The body tube of an air-driven tool spindle is clamped in a split holder with a 22 mm bore, and lines up everything inside. Measured from its front face, a nose screws in with M20x0.5 from 1 to 5 mm and centres by an 18.99 mm pilot from 5 to 9 mm; an 11 mm nut turns at 8 to 11.5 mm; a ball bearing 16 mm across and 5 mm wide starts at 16.5 mm, with an outer ring that is solid outside 14 mm; an 18.98 mm stack of gear ring and motor fills 21.5 to 73.2 mm; and a cap with M20x0.5 from 75 to 80 mm presses that stack forward. The tube carries 150 N of thrust and 0.36 N m, in coolant outside and oily air inside. We need 1,500 a year.

The holder fixes the outside at 22 mm and the stack fixes the inside at 19 mm, so the wall is 1.5 mm. A thin tube under a clamp, in coolant, calls for hardened stainless steel 420. It is turned from bar, hardened, and then ground outside and in the seats, so that nose, bearing and motor share one axis.

A lip 1.5 mm wide with a 14.5 mm bore stops the bearing on the solid part of its outer ring. The 16 mm seat behind it is exactly 5 mm deep. Its end forms the shoulder at 21.5 mm against which the cap clamps the stack.

Both ends have 5 mm of M20x0.5 thread, followed by a relief 1 mm wide and 20.2 mm across, so that the threading tool can run out. The reliefs leave 0.9 mm of wall. Chamfers lead the pilot and the stack into the 19 mm bore.

CAD program (OpenSCAD, mm):

```openscad
// Housing.

$fn = 96;

BODY_D = 22;
LENGTH = 119;
EDGE = 0.3;    // chamfers
BREAK = 0.15;  // broken edges
RELIEF = 1;
OVERCUT = 0.2;
CARRIER_BEARING = [8, 16, 5];  // 688
NOSE_L = 24.5;
TAIL_CHAMFER = 0.7;
BODY_THREAD = 20;  // M20x0.5 at both ends of the housing
BODY_THREAD_L = 5;
SPIGOT_L = 9;
TAIL_BEARING_SINK = 1;
STACK_D = 19;
LIP_D = 14.5;
LIP_W = 1.5;
COVER_H = 2;
COVER_GAP = 0.3;
LOCK_NUT_L = 3.5;
HUB_L = 9.5;
HUB_GAP = 0.5;
CAP_L = 12.2;
NOSE_X = COVER_H + COVER_GAP;
SEAM_X = NOSE_X + NOSE_L;
LOCK_NUT_X = SEAM_X + SPIGOT_L - TAIL_BEARING_SINK;
TANG_X = LOCK_NUT_X + LOCK_NUT_L;
CARRIER_X = TANG_X + HUB_GAP;
RING_X = CARRIER_X + HUB_L;
CARRIER_BEARING_X = RING_X - CARRIER_BEARING[2];

HOUSING_L = LENGTH - CAP_L - SEAM_X;
STACK_START = BODY_THREAD_L + RELIEF;
STACK_END = HOUSING_L - BODY_THREAD_L - RELIEF;
LIP_Z = CARRIER_BEARING_X - SEAM_X;
RING_Z = RING_X - SEAM_X;

// Profiles as [diameter, z], from the front to the tail
HOUSING_OUT = [
    [BODY_D - 2 * BREAK, 0],
    [BODY_D, BREAK],
    [BODY_D, HOUSING_L - 2 * TAIL_CHAMFER],
    [BODY_D - 2 * TAIL_CHAMFER, HOUSING_L]
];
HOUSING_IN = [
    // front thread and its relief
    [BODY_THREAD, 0],
    [BODY_THREAD, BODY_THREAD_L],
    [BODY_THREAD + OVERCUT, BODY_THREAD_L],
    [BODY_THREAD + OVERCUT, STACK_START],
    // front bore, lip and bearing seat
    [STACK_D + 2 * EDGE, STACK_START],
    [STACK_D, STACK_START + EDGE],
    [STACK_D, LIP_Z - LIP_W],
    [LIP_D, LIP_Z - LIP_W],
    [LIP_D, LIP_Z],
    [CARRIER_BEARING[1], LIP_Z],
    [CARRIER_BEARING[1], RING_Z - BREAK],
    [CARRIER_BEARING[1] + 2 * BREAK, RING_Z],
    // rear bore
    [STACK_D, RING_Z],
    [STACK_D, STACK_END - EDGE],
    [STACK_D + 2 * EDGE, STACK_END],
    // tail relief and thread
    [BODY_THREAD + OVERCUT, STACK_END],
    [BODY_THREAD + OVERCUT, HOUSING_L - BODY_THREAD_L],
    [BODY_THREAD, HOUSING_L - BODY_THREAD_L],
    [BODY_THREAD, HOUSING_L]
];

module half_section(outside, inside) {
    polygon([
        for (p = inside) [p[0] / 2, p[1]],
        for (i = [len(outside) - 1 : -1 : 0]) [outside[i][0] / 2, outside[i][1]]
    ]);
}

module housing() {
    rotate_extrude()
        half_section(HOUSING_OUT, HOUSING_IN);
}

housing();
```
